- Insulates one half of a stepper motor's stator from its coils, and carries a wiring board. Two are pushed in, one from each end.
- Stator: 54 mm long, eight slots. From the axis, the slot runs from the pole shoes' backs at 18.85 mm to its own back at 25.25 mm; poles are 5.8 mm wide.
- Coils: 0.63 mm wire over enamel; end turns reach 4.6 mm above the stack face.
- Board: its underside lies 5.6 mm above the stack face. Both ends of each coil must stand upright under its holes, 19.4 mm out along the pole and 4.5 mm to one side, 5.8 mm to the other. The wires are cut 7 mm above the stack face. The board is 0.8 mm thick, its holes are 1 mm wide, and eight notches in its corners, 1.4 mm wide, take locating pegs.
- Room above the stack: within an octagon 25.4 mm from the axis to its flats, outside 36.8 mm diameter. Behind the board, a film lies 7.15 mm above the stack face.
- Winding heat: class B; flame-retardant.
- 40,000 a year.

One moulding does three jobs: slot liner, coil former and board support. PA6 V0 flows into thin walls and resists flame; the winding's heat calls for a heat-stabilised grade.

Eight liners with 0.8 mm walls slide in with 0.2 mm of play. They are 26.8 mm long, so two of them never meet in the 54 mm stack before their end plates seat. The walls have 0.6° of draft.

On the stack face a 0.6 mm end plate forms flat beds for the end turns. Around it a fence rises 5.6 mm and holds the board 1 mm clear of the wire.

Two notches per pole, 0.64 mm wide at the top and narrower below through draft, grip the 0.63 mm wire and keep each end under its hole. Eight pegs, 1.2 mm thick and 1.5 mm high, stand on the fence's corners to find the board before the sixteen wires do. With the wires cut at 7 mm, as they are now, they fail at it: they stand only 0.1 mm above the wires, and their 0.3 mm chamfer still lets the board lie 0.3 mm off, where its holes allow the wires 0.185 mm. The film leaves no room for taller pegs, so the coils' designer is asked to have the wires cut at 6.7 mm instead of 7 mm. The pegs then hold the board within 0.12 mm, and 0.3 mm of wire is left above it to solder.

The pegs' inner sides are cut back 0.15 mm, to 25.75 mm from the axis. Fully round pegs would overhang the slots' openings by 0.13 mm and trap the core that forms the slots.

The part in FreeCAD (millimetres):

```python
"""Slot insulator."""

import math

import FreeCAD as App
import Part
from FreeCAD import Vector

LEAD_IN = 0.3
POLES = 8
BORE = 35.2
POLE_W = 5.8  # the stator's pole
SHOE_BACK = 18.85
SLOT_BACK = 25.25
SLOT_MOUTH = 1.9
SLOT_R = 1.5
SLOT_BACK_R = 8
MOULD_DRAFT = 0.6
LINER_PLAY, LINER_WALL, LINER_L = 0.2, 0.8, 26.8
END_PLATE = 0.6
FENCE_H = 5.6  # holds the winding board 1 clear of the end turns
FENCE_BORE = 37.4
FENCE_OUT = 25.2
BED_START = 20  # from the axis to the coil's bed on the end plate
OCTAGON_R = 3.3
WIRE_NOTCH_W, WIRE_NOTCH_AT = 0.64, 19.4  # grips a coil's end and holds it upright under its hole in the board
FENCE_PEG_D, FENCE_PEG_H, FENCE_PEG_AT = 1.2, 1.5, 26.2  # they find the board before the coils' ends do, once these are cut at 6.7
FENCE_PEG_IN = 25.75  # from the axis to the pegs' flat inner sides, clear of the slots' openings so that the mould's core can leave
WIRE_PITCH = 0.64
FIRST_ROW = 20.45  # from the axis
FIRST_LAYER = 4.5  # from the middle of the pole
COIL_START = (-FIRST_LAYER, WIRE_NOTCH_AT)
COIL_FINISH = (FIRST_LAYER + 2 * WIRE_PITCH, WIRE_NOTCH_AT)


def slope(degrees):
    return math.tan(math.radians(degrees))


def turned(point, degrees):
    c, s = math.cos(math.radians(degrees)), math.sin(math.radians(degrees))
    return (point[0] * c - point[1] * s, point[0] * s + point[1] * c)


POLE_ANGLES = [k * 360 / POLES for k in range(POLES)]
SLOT_ANGLES = [a + 180 / POLES for a in POLE_ANGLES]


def copies(shape, angles=POLE_ANGLES):
    """The shape turned about the axis to each of the angles."""
    return [shape.rotated(Vector(0, 0, 0), Vector(0, 0, 1), a) for a in angles]


def rounded_outline(corners, z):
    """A closed wire at height z through corners given as (x, y, corner radius)."""
    points = [Vector(x, y, z) for x, y, r in corners]
    count = len(points)
    bends = []
    for i, corner in enumerate(points):
        r = corners[i][2]
        back = (points[i - 1] - corner).normalize()
        ahead = (points[(i + 1) % count] - corner).normalize()
        half = back.getAngle(ahead) / 2
        reach = r / math.tan(half)
        middle = corner + (back + ahead).normalize() * (r / math.sin(half) - r)
        bends.append((corner + back * reach, middle, corner + ahead * reach))
    edges = []
    for i, bend in enumerate(bends):
        if corners[i][2]:
            edges.append(Part.Arc(*bend).toShape())
        edges.append(Part.LineSegment(bend[2], bends[(i + 1) % count][0]).toShape())
    return Part.Wire(edges)


def octagon(inset, z):
    corner_at = (FENCE_OUT - inset) / math.cos(math.radians(180 / POLES))
    return rounded_outline([(*turned((corner_at, 0), a), OCTAGON_R - inset) for a in SLOT_ANGLES], z)


def slot_corners(inset=0):
    """The winding slot to the right of the top pole, as (x, y, corner radius), from its mouth round to its mouth."""
    half = 180 / POLES
    side, shoe, back = POLE_W / 2 + inset, SHOE_BACK + inset, SLOT_BACK - inset
    tip = shoe * slope(half) - SLOT_MOUTH / 2 / math.cos(math.radians(half))
    left = [(*turned((-SLOT_MOUTH / 2, BORE / 2 - 1), -half), 0), (tip, shoe, 0.3), (side, shoe, SLOT_R - inset), (side, back, SLOT_R - inset)]
    right = [(*turned((-x, y), -2 * half), r) for x, y, r in reversed(left)]
    return [*left, (back * slope(half), back, SLOT_BACK_R - inset), *right]


def drafted(outline, start, end):
    """The outline extruded from one height to another, narrowing by its draft."""
    inset = abs(end - start) * slope(MOULD_DRAFT)
    return Part.makeLoft([outline(0, start), outline(inset, end)], True, True)


def liner_loft(top, inset):
    """A slot's outline, drawn in by inset at the stack's face and more by the draft toward the liner's tip."""
    outlines = [rounded_outline(liner_corners(inset - z * slope(MOULD_DRAFT), top > 0, z), z) for z in (-LINER_L, top)]
    return Part.makeLoft(outlines, True, True)


def liner_corners(inset, mouth, z):
    corners = slot_corners(inset)
    if mouth:
        step = (z + LINER_L) * slope(MOULD_DRAFT) / math.cos(math.radians(180 / POLES))
        left = [(x - step, y, r) for x, y, r in corners[:2]]
        return [*left, *corners[2:-2], *[(*turned((-x, y), -360 / POLES), r) for x, y, r in reversed(left)]]
    return corners[1:-1]


def coil_bed(inset, z):
    x1, x2 = BED_START + inset, SLOT_BACK - LINER_PLAY - LINER_WALL - inset
    y = FIRST_LAYER - inset
    return Part.makePolygon([Vector(x1, -y, z), Vector(x2, -y, z), Vector(x2, y, z), Vector(x1, y, z), Vector(x1, -y, z)])


def wire_notch(inset, z):
    """A notch's outline, with the centre of its inner end on the axis."""
    r = WIRE_NOTCH_W / 2 - inset
    length = FIRST_ROW - WIRE_NOTCH_AT
    return Part.Wire([
        Part.LineSegment(Vector(r, 0, z), Vector(r, length, z)).toShape(),
        Part.Arc(Vector(r, length, z), Vector(0, length + r, z), Vector(-r, length, z)).toShape(),
        Part.LineSegment(Vector(-r, length, z), Vector(-r, 0, z)).toShape(),
        Part.Arc(Vector(-r, 0, z), Vector(0, -r, z), Vector(r, 0, z)).toShape(),
    ])


def fence_peg():
    """A peg on the x axis, with its lead-in and its flat inner side."""
    peg = Part.makeCone(FENCE_PEG_D / 2, FENCE_PEG_D / 2 - FENCE_PEG_H * slope(MOULD_DRAFT), FENCE_PEG_H, Vector(FENCE_PEG_AT, 0, FENCE_H))
    top = [e for e in peg.Edges if e.CenterOfMass.z > FENCE_H + FENCE_PEG_H - LEAD_IN]
    peg = peg.makeChamfer(LEAD_IN, top)
    return peg.cut(Part.makeBox(FENCE_PEG_D, FENCE_PEG_D, FENCE_PEG_H, Vector(FENCE_PEG_IN - FENCE_PEG_D, -FENCE_PEG_D / 2, FENCE_H)))


def make_insulator():
    """The stack's face is z = 0; the liners point down and the fences up."""
    insulator = drafted(octagon, 0, FENCE_H)
    insulator = insulator.cut(Part.makeCone(FENCE_BORE / 2, FENCE_BORE / 2 + FENCE_H * slope(MOULD_DRAFT), FENCE_H))
    insulator = insulator.multiFuse(copies(liner_loft(0, LINER_PLAY))).removeSplitter()
    insulator = insulator.cut(copies(liner_loft(FENCE_H, LINER_PLAY + LINER_WALL)))
    insulator = insulator.cut(copies(drafted(coil_bed, FENCE_H, END_PLATE)))
    notch = drafted(wire_notch, FENCE_H, END_PLATE)
    for x, y in (COIL_START, COIL_FINISH):
        insulator = insulator.cut(copies(notch.translated(Vector(x, y, 0))))
    return insulator.multiFuse(copies(fence_peg(), SLOT_ANGLES)).removeSplitter()


result = make_insulator()
Part.show(result)
```
